A cylinder's rod eye sits in the middle of a grapple tine, between two thin side plates. One of these parts on each plate supports the pin and keeps the eye central.

- Plates: stainless, 1.21 mm thick, 7.4 mm apart, each with a 6.5 mm hole for this part.
- Pin: 3.46 mm. It does not turn in this part.
- Rod eye: 3.6 mm wide, with 0.5 mm of total side play wanted.
- A screw boss of 4 mm diameter stands inside the plate, 6.76 mm from the pin's axis.
- The outside of the plate must stay flush.
- Load: 43 N on each part, either way along the rod.
- Wet scrap handling, and it must never come loose.
- 2,000 a year.

The side play sets the height. With 7.4 mm between the plates, a 3.6 mm eye and 0.5 mm of play, each side has 1.65 mm to fill, so the boss stands in by that much.

It is turned from 304 bar and parted off, then welded to the plate. The same grade welds without trouble, and since the pin stays still there is no need for a bearing metal. A 6.46 mm spigot, 1.21 mm long, fills the plate's hole and ends flush outside.

The collar is 9 mm across. That gives a 1.25 mm shoulder against the plate and still misses the screw boss by 0.26 mm. The pin gains a hole 2.71 mm long, without its chamfer, where the plate alone has 1.21 mm, and the pressure is 43 / (3.5 x 2.71) = 4.5 MPa.

The part in OpenSCAD (millimetres):

```openscad
// Ring boss.

$fn = 96;

PLATE = 1.21;
SIDE_PLAY = 0.5;  // of an eye in a welded fork
PIN_PLAY = 0.04;  // comes off whatever goes into a hole: here the spigot, as on the pin itself
EDGE = 0.15;  // broken edge of small turned pieces
TINE_PIN = 3.5;
SPINE_GAP = 7.4;
BOSS_D = 9;
BOSS_SEAT = 6.5;
ROD_EYE_W = 3.6;

// A flanged bush from its seat's end down; the flange lies under z = 0.
function bush_outline(seat, length, flange_d, flange) =
    let (r = seat / 2)
    [[r - EDGE, length], [r, length - EDGE], [r, 0], [flange_d / 2, 0], [flange_d / 2, -flange]];

module flanged_bush(bore, seat, length, flange_d, flange) {
    inside = [[bore / 2, -flange], [bore / 2, length - EDGE], [bore / 2 + EDGE, length]];
    rotate_extrude()
        polygon(concat(bush_outline(seat, length, flange_d, flange), inside));
}

BOSS_H = (SPINE_GAP - ROD_EYE_W - SIDE_PLAY) / 2;

flanged_bush(TINE_PIN, BOSS_SEAT - PIN_PLAY, PLATE, BOSS_D, BOSS_H);
```
